Staff change a sweeper's main brush through its left side. This outer door covers the front part of that place and continues the body's skin. A second cover, in the wheel surround behind it, closes the rest and comes off too.

Positions are mm ahead of the rear axle / above ground.
- The opening runs from 788/327 down to 788/218, at 45° to 660/90, level to 432/90, and up a slanting rear edge to 350/327. These lines are the middles of 2 mm seams, except the 45° and level ones, where the body ends.
- The skin lies about 419 mm from the middle plane at the front and 426 mm at the lower fixing. Near the rear edge it swells to 461 mm, to meet the wheel surround.
- M5 threads wait behind the skin at 770/250 and 576/122.
- Moving parts inside reach 405 mm from the middle plane.
- Sun, rain, stone chips; the panel may warm by 40 K.
- 200 a year, with little money for tools.

A curved panel at 200 a year doesn't pay for an injection tool, so it is vacuum-formed ABS with a 3 mm wall, routed to its outline, drilled and painted.

The outline stands 1 mm inside the opening all round, which is this door's half of the seam wherever it has a neighbour. The top front corner is rounded to about 40 mm.

Two button screws hold it, so it comes off in a moment. Their holes are 6.5 mm for M5. Between them, 232 mm of ABS grows by about 0.8 mm over 40 K, and the holes allow 1.5 mm in all. The rear end has no screw: it relies on the swelling along that edge, which stiffens the sheet like a rib. Whether it rattles there is to be tested.

The part in build123d (millimetres):

```python
"""Left roller door. The origin is on the floor under the rear axle, on the middle plane. x points to the tail, so places ahead of the axle are negative; z points up, and the left side is at -y."""

import math
from bisect import bisect
from functools import cache
from build123d import *

CUT = Mode.SUBTRACT
SKIN = 3  # wall of the formed panels
SEAM = 2
NOSE_LINE = [(270, -1086), (330, -1108), (430, -1114), (540, -1108), (630, -1086), (720, -1046), (850, -968), (1100, -790)]  # z, x on the middle plane
ROOF_LINE = [(-1120, 950), (-900, 1010), (-700, 1034), (-450, 1036), (-150, 1029), (100, 1020), (260, 1010), (400, 1000)]  # x, z
TAIL_LINE = [(80, 330), (600, 336), (780, 343), (870, 352), (950, 318), (1050, 308)]  # z, x
PLAN_LINE = [(-1150, 382), (-950, 403), (-750, 421), (-450, 438), (-260, 440), (-100, 440), (400, 440)]  # x, half width at the waist
TAIL_DRAFT = [(-1150, 0), (140, 0), (230, 3.5), (400, 14)]  # x, how far the tail narrows above the wheel surround
TUMBLE_LINE = [(60, 0), (300, 0), (480, 0), (560, 3), (700, 18), (800, 38), (900, 63), (1060, 112)]  # z, how far the flank leans in
NOSE_SWEEP, ROOF_CROWN, TAIL_SWEEP = 42, 28, 10  # fall of each face, 300 from the middle plane
BROW, SHOULDER_R, NOSE_CORNER_R, TAIL_CORNER_R, SPOILER_R = 200, 70, 125, 70, 25
FLARE, FLARE_WIDTH = 22, [(90, 105), (420, 76), (580, 60)]  # the flare round the rear wheel; its width by height
SCALLOP, SCALLOP_WIDTH = 7, 190  # the hollow that follows the flare
FAN_CENTRE = (-350, 0, 450)
SILL_Z = 90
CHIN_Z = 285
SHELF_SEAM_Z = 880
TAIL_SEAM_X = 222
BELT_START, BELT_SLOPE, BAND = (-1057, 626), 0.4, 60  # the hood's lower edge, and the height of the lamp band and trim strip under it
NOSE_SEAM_X, NOSE_SEAM_LEAN = -970, 12.5  # at the chin; degrees
NOTCH_X = -266
SURROUND_EDGE = [(-466, -25), (-372, 290, 600), (-262, 478, 260), (50, 582, 1000), (400, 582)]
CHIN_EDGE = [(-1000, CHIN_Z), (-845, 275, 200), (-660, SILL_Z, 30)]
ROLLER_DOOR_EDGE = [(-788, 40), (-788, 327, 40), (-150, 327), (-150, 40)]


def line(rows, s):
    """A fair curve through rows of (station, value), which never overshoots them."""
    k = min(max(bisect(rows, (s,)) - 1, 0), len(rows) - 2)
    rates = [(rows[i + 1][1] - rows[i][1]) / (rows[i + 1][0] - rows[i][0]) for i in (max(k - 1, 0), k, min(k + 1, len(rows) - 2))]
    p, q = (2 * m * n / (m + n) if m * n > 0 else 0 for m, n in zip(rates, rates[1:]))
    (a, u), (b, v) = rows[k], rows[k + 1]
    if not a <= s <= b:
        return u + p * (s - a) if s < a else v + q * (s - b)
    t = (s - a) / (b - a)
    return (1 + 2 * t) * (1 - t) ** 2 * u + t * t * (3 - 2 * t) * v + (b - a) * t * (1 - t) * ((1 - t) * p - t * q)


def ease(t):
    t = min(max(t, 0), 1)
    return t * t * (3 - 2 * t)


def ramp(t, r=0.2):
    """From 0 to 1 on a straight slope with rounded ends."""
    t = min(max(t, 0), 1)
    return (t * t / 2 / r if t < r else t - r / 2 if t < 1 - r else 1 - r - (1 - t) ** 2 / 2 / r) / (1 - r)


def blend(a, b, r):
    """Distance from two faces that meet in an edge rounded to r."""
    return math.hypot(max(a + r, 0), max(b + r, 0)) + min(max(a, b) + r, 0) - r


def steps(a, b, n):
    return [a + (b - a) * k / n for k in range(n + 1)]


def rounded(points, closed=True):
    """Lines through points (u, v) or (u, v, radius), with a tangent arc at each corner that has a radius."""
    corners = []
    for k, point in enumerate(points):
        p = Vector(*point[:2])
        if len(point) == 2:
            corners.append((p, None, p))
            continue
        a, b = ((Vector(*points[i % len(points)][:2]) - p).normalized() for i in (k - 1, k + 1))
        half = math.radians(a.get_angle(b)) / 2
        reach = point[2] / math.tan(half)
        corners.append((p + a * reach, p + (a + b).normalized() * point[2] * (1 / math.sin(half) - 1), p + b * reach))
    edges = []
    for k, (start, middle, end) in enumerate(corners):
        if middle is not None:
            edges.append(Edge.make_three_point_arc(start, middle, end))
        following = corners[(k + 1) % len(corners)][0]
        if (closed or k < len(corners) - 1) and (following - end).length > 1e-6:
            edges.append(Edge.make_line(end, following))
    return Wire(edges)


def outline(points):
    face = Face(rounded(points))
    return face if face.normal_at().Z > 0 else -face


def inset(face, by=SEAM / 2):
    face = Face(face.faces()[0].outer_wire().offset_2d(-by, kind=Kind.INTERSECTION))
    return face if face.normal_at().Z > 0 else -face


def belt(x, below=0):
    return (x, BELT_START[1] + BELT_SLOPE * (x - BELT_START[0]) - below)


def nose_seam(z):
    return (NOSE_SEAM_X + (z - CHIN_Z) * math.tan(math.radians(NOSE_SEAM_LEAN)), z)


GUIDE = [(p.X, p.Y) for p in rounded(SURROUND_EDGE, closed=False).positions(steps(0, 1, 48))]


def plain_width(x, z):
    return line(PLAN_LINE, x) - line(TUMBLE_LINE, z) - line(TAIL_DRAFT, x) * ease((z - 400) / 180)


@cache
def half_width(x, z):
    """The flank: its plan, its tumblehome, the scallop and the flare round the rear wheel."""
    plain = plain_width(x, z)
    if x < -760 or z > 860:
        return plain
    (ax, az), (bx, bz) = min(zip(GUIDE, GUIDE[1:]), key=lambda e: (e[0][0] + e[1][0] - 2 * x) ** 2 + (e[0][1] + e[1][1] - 2 * z) ** 2)
    away = ((bx - ax) * (z - az) - (bz - az) * (x - ax)) / math.hypot(bx - ax, bz - az)
    return plain + (FLARE + SCALLOP) * ramp(1 - away / line(FLARE_WIDTH, min(az, 580))) - SCALLOP * ease((SCALLOP_WIDTH + 30 - away) / 60)


def outside(x, y, z, flared=False):
    """About how far a point lies outside the body. flared: the full flare all over, for the wheel surround."""
    bow = (y / 300) ** 2
    lean = (line(NOSE_LINE, z + 20) - line(NOSE_LINE, z - 20)) / 40
    nose = (line(NOSE_LINE, z) + NOSE_SWEEP * bow - x) / math.hypot(1, lean)
    roof = z - line(ROOF_LINE, x) + ROOF_CROWN * bow
    top = max(nose, roof) + max(BROW - abs(nose - roof), 0) ** 3 / BROW**2 / 6
    side = abs(y) - (plain_width(x, z) + FLARE if flared else half_width(x, z) if abs(y) > 200 else 440)
    corner = SHOULDER_R + (NOSE_CORNER_R - SHOULDER_R) * ease((960 - z) / 400) * ease((-x - 500) / 300) + 50 * ease(x / 350)
    tail = x - line(TAIL_LINE, z) + TAIL_SWEEP * bow
    return blend(blend(top, side, corner), tail, TAIL_CORNER_R + (SPOILER_R - TAIL_CORNER_R) * ease((z - 860) / 120))


@cache
def normal(p, flared=False):
    x, y, z = p
    return Vector(*(outside(x + a, y + b, z + c, flared) - outside(x - a, y - b, z - c, flared) for a, b, c in ((3, 0, 0), (0, 3, 0), (0, 0, 3)))).normalized()


@cache
def reach(start, way, flared=False):
    """How far a line from inside the body runs to the skin, and how squarely it meets it."""
    at = lambda s: tuple(a + s * w for a, w in zip(start, way))
    lo, hi = 0, 1000
    for _ in range(18):
        lo, hi = ((lo + hi) / 2, hi) if outside(*at((lo + hi) / 2), flared) < 0 else (lo, (lo + hi) / 2)
    return lo, normal(at(lo), flared).dot(Vector(way))


def hit(start, way, depth=0, flared=False):
    """Where that line comes to depth under the skin."""
    start, way = Vector(start), Vector(way).normalized()
    length, square = reach(tuple(start), tuple(way), flared)
    return start + way * (length - depth / max(square, 0.3))


def under(start, way, depth, flared=False):
    """The point at depth square under the place where that line meets the skin."""
    point = hit(start, way, 0, flared)
    return point - normal(tuple(point), flared) * depth


def lofted(rows, depth, flared=False):
    """A solid through sections; a row is a list of (start, way), one for each point of a section."""
    wires = []
    for k, row in enumerate(rows):
        points = [(under if 0 < k < len(rows) - 1 else hit)(*ray, depth, flared) for ray in row]  # the end sections stay plane
        back = [points[-1], Vector(row[-1][0]), Vector(row[0][0]), points[0]]
        wires.append(Wire([Edge.make_spline(points, parameters=list(range(len(points))), scale=False), *(Edge.make_line(p, q) for p, q in zip(back, back[1:]))]))
    return Solid.make_loft(wires)


def arch(centre, out, leg, bend=170, half=230, legs=6):
    """The row of a section that runs up one flank, across and down the other; out is the way from centre to its crown."""
    out, across = Vector(out), Vector(0, 1, 0)
    knee = hit(centre, out) - out * bend
    row = [(knee - across * half - out * s, -across) for s in steps(leg, 0, legs)[:-1]]
    row += [(knee - across * half, out * math.sin(t) - across * math.cos(t)) for t in steps(0, math.pi / 2, 10)[:-1]]
    row += [(knee - across * s, out) for s in steps(half, 0, 8)[:-1]]
    return row + [(knee, out)] + [(Vector(p.X, -p.Y, p.Z), Vector(w.X, -w.Y, w.Z)) for p, w in row[::-1]]


@cache
def crown_body(depth):
    """Hood, roof and tail top: arches fanned about a line across the body."""
    return lofted([arch(FAN_CENTRE, (-math.cos(a), 0, math.sin(a)), 190) for a in map(math.radians, steps(2, 149, 42))], depth)


@cache
def nose_body(depth):
    return lofted([arch((-700, 0, z), (-1, 0, 0), 90, bend=180, legs=3) for z in steps(250, 750, 18)], depth)


@cache
def tail_body(depth):
    """Level arches, which tip upward over the tail lamps."""
    level = [arch((130, 0, z), (1, 0, 0), 90, bend=125, half=300, legs=4) for z in steps(540, 864, 30)]
    tipped = [arch((130 + 25 * (math.cos(a) - 1), 0, 864 + 25 * math.sin(a)), (math.cos(a), 0, math.sin(a)), 90 * (1 - a / 1.5), bend=125 - 12 * a, half=300 - 75 * a, legs=4) for a in map(math.radians, steps(0, 78, 24)[1:])]
    return lofted(level + tipped, depth)


@cache
def flank_body(depth):
    """The left flank: sections square to the edge of the wheel surround."""
    guide, rows = rounded(SURROUND_EDGE, closed=False), []
    for t in steps(0, 0.9, 54):
        p, along = guide.position_at(t), guide.position_at(t + 0.02) - guide.position_at(max(t - 0.02, 0))
        start, out = Vector(p.X, -250, p.Y), Vector(-along.Y, 0, along.X).normalized()
        width, far = line(FLARE_WIDTH, min(p.Y, 580)), reach((p.X, -325, p.Y), tuple(out))[0]
        stations = [(-2, -0.2 * width), (0, 0), (10, width), (11, 1.12 * width), (20, SCALLOP_WIDTH + 35), (31, 0.75 * far + 0.25 * SCALLOP_WIDTH), (38, far)]
        rows.append([(start + out * line(stations, k), (0, -1, 0)) for k in range(-2, 39)])
    return lofted(rows, depth)


@cache
def surround_body(depth):
    knee = Vector(215, -320, 0)
    row = [(Vector(x, knee.Y, 0), (0, -1, 0)) for x in steps(-505, knee.X, 29)[:-1]] + [(knee, (math.sin(t), -math.cos(t), 0)) for t in steps(0, 1.45, 12)]
    return lofted([[(p + Vector(0, 0, z), way) for p, way in row] for z in steps(20, 660, 16)], depth, flared=True)


def on_skin(body, start, way, lift=0, toward=(0, 0, 1)):
    """The plane that touches a body where a line from inside leaves it: z outward, x as near to toward as it can lie."""
    face = body.faces().filter_by(GeomType.BSPLINE).sort_by(SortBy.AREA)[-1]
    point, n = max(face.find_intersection_points(Axis(start, way)), key=lambda found: found[0].dot(Vector(way)))
    n = n if n.dot(Vector(way)) > 0 else -n
    return Plane(point + n * lift, x_dir=Vector(toward) - n * n.dot(Vector(toward)), z_dir=n)


def on_flank(body, x, z, lift=0, toward=(0, 0, 1)):
    return on_skin(body, (x, -200, z), (0, -1, 0), lift, toward)


def other_side(plane):
    flip = lambda v: Vector(v.X, -v.Y, v.Z)
    return Plane(flip(plane.origin), x_dir=flip(plane.x_dir), z_dir=flip(plane.z_dir))


def both_sides(planes):
    return [*planes, *map(other_side, planes)]


def drills(holes):
    """Holes square to a panel, each as (plane, diameter)."""
    return [Solid.make_cylinder(d / 2, 16, plane.offset(-9)) for plane, d in holes]


def side_panel(body, shape, holes=(), inner_y=300):
    """What lies within an outline of the left side, as a wall of the skin."""
    with BuildPart() as panel:
        with BuildSketch(Plane.XZ.offset(inner_y)):
            add(shape)
        extrude(amount=200)
        add(body(0), mode=Mode.INTERSECT)
        add(body(SKIN), mode=CUT)
        if holes:
            add(drills(holes), mode=CUT)
    return panel.part


DOOR_SCREWS = [(-807, 402, (0, -1)), (-612, 622, (-0.55, 0.83)), (-359, 763, (0, 1)), (-113, 762, (0, 1)), (152, 759, (0.7, 0.7)), (180, 613, (1, 0.04)), (-352, 398, (-0.4, -0.92)), (-590, 397, (0, -1))]  # x, z, way to the nearest seam
ROLLER_DOOR_SCREW, ROLLER_DOOR_POST = (-770, 250, (-1, 0.25)), (-576, 122)
SURROUND_SCREWS = {"door foot": [(-92, 393), (139, 450)], "roller cover": [(-219, 299), (-205, 125)], "surround": [(205, 200)]}
PANEL_HOLE = 6.5
HOOD_SCREW = (-862, 737)
SONAR_D, SONAR_Z = 22, 522
NOSE_SONARS, FLANK_SONAR_X, TAIL_SONARS = (130, 319), -847, [(296, 515), (140, 400)]  # y; x; x and z
LAMP_HOLE = 22
STOP_X, ANTENNA_X, LIDAR_X, REAR_CAMERA_X = -5, -85, -297, 170
HOOD_CAMERA_Z, SIDE_CAMERA = 922, (-371, 962)


@cache
def surround_region():
    return outline([*SURROUND_EDGE, (400, SURROUND_EDGE[0][1])])


@cache
def side_region():
    return outline([nose_seam(CHIN_Z), *CHIN_EDGE[1:], (TAIL_SEAM_X, SILL_Z), (TAIL_SEAM_X, SHELF_SEAM_Z), (NOTCH_X - 6, SHELF_SEAM_Z), crossing(BAND)]) - surround_region()


def crossing(below):
    """Where the nose seam meets a line that runs below the hood's edge."""
    lean = math.tan(math.radians(NOSE_SEAM_LEAN))
    return nose_seam((belt(NOSE_SEAM_X - CHIN_Z * lean, below)[1]) / (1 - BELT_SLOPE * lean))


def roller_door_shape():
    return inset(outline(ROLLER_DOOR_EDGE) & side_region())


@cache
def skin_points():
    """Planes on the outside of the skin, where screws, sensors and lamps sit; of each pair the left one."""
    flank, crown, nose, tail, surround = (body(0) for body in (flank_body, crown_body, nose_body, tail_body, surround_body))
    ahead = lambda y, z: on_skin(nose, (-900, -y, z), (-1, 0, 0))
    above = lambda x, y=0: on_skin(crown, (x, y, 900), (0, 0, 1), toward=(1, 0, 0))
    return {
        "door": [on_flank(flank, x, z, toward=(u, 0, v)) for x, z, (u, v) in DOOR_SCREWS],
        "roller door": [on_flank(flank, x, z, toward=(u, 0, v)) for x, z, (u, v) in (ROLLER_DOOR_SCREW, (*ROLLER_DOOR_POST, (0, 1)))],
        **{name: [on_flank(surround, x, z) for x, z in screws] for name, screws in SURROUND_SCREWS.items()},
        "hood": [on_flank(crown, *HOOD_SCREW)],
        "nose sonar": [ahead(y, SONAR_Z) for y in NOSE_SONARS],
        "flank sonar": [on_flank(flank, FLANK_SONAR_X, SONAR_Z)],
        "tail sonar": [on_flank(surround, x, z) for x, z in TAIL_SONARS],
        "tail lamp": [on_flank(tail, 290, 886)],
        "stop": [above(STOP_X)],
        "antenna": [above(ANTENNA_X)],
        "lidar": [above(LIDAR_X + 40, -158)],
        "hood camera": [on_skin(crown, (-700, 0, HOOD_CAMERA_Z), (-1, 0, 0))],
        "side camera": [on_flank(crown, *SIDE_CAMERA)],
        "rear camera": [above(REAR_CAMERA_X)],
    }


def skin_holes(pairs=(), **single):
    points = skin_points()
    return [(p, d) for name, d in pairs for p in both_sides(points[name])] + [(p, d) for name, d in single.items() for p in points[name.replace("_", " ")]]


PANEL_HOLES = {  # piece: (holes on both sides, holes as they are), each by its place and diameter
    "flank": ((), dict(flank_sonar=SONAR_D)),
    "door": ((), dict(door=PANEL_HOLE)),
    "roller door": ((), dict(roller_door=PANEL_HOLE)),
    "surround": ((), dict(surround=PANEL_HOLE, tail_sonar=SONAR_D)),
    "door foot": ((), dict(door_foot=PANEL_HOLE)),
    "roller cover": ((), dict(roller_cover=PANEL_HOLE)),
    "hood": ([("hood", PANEL_HOLE)], dict(hood_camera=12)),
    "roof": ([("side camera", 12)], dict(stop=22.5, antenna=12, lidar=20)),
    "tail top": ((), dict(rear_camera=12)),
    "nose": ([("nose sonar", SONAR_D)], {}),
    "tail cap": ([("tail lamp", LAMP_HOLE)], {}),
}


def holes_of(panel):
    pairs, single = PANEL_HOLES[panel]
    return skin_holes(pairs, **single)


@cache
def make_left_roller_door():
    return side_panel(flank_body, roller_door_shape(), holes_of("roller door"))


result = make_left_roller_door()
```
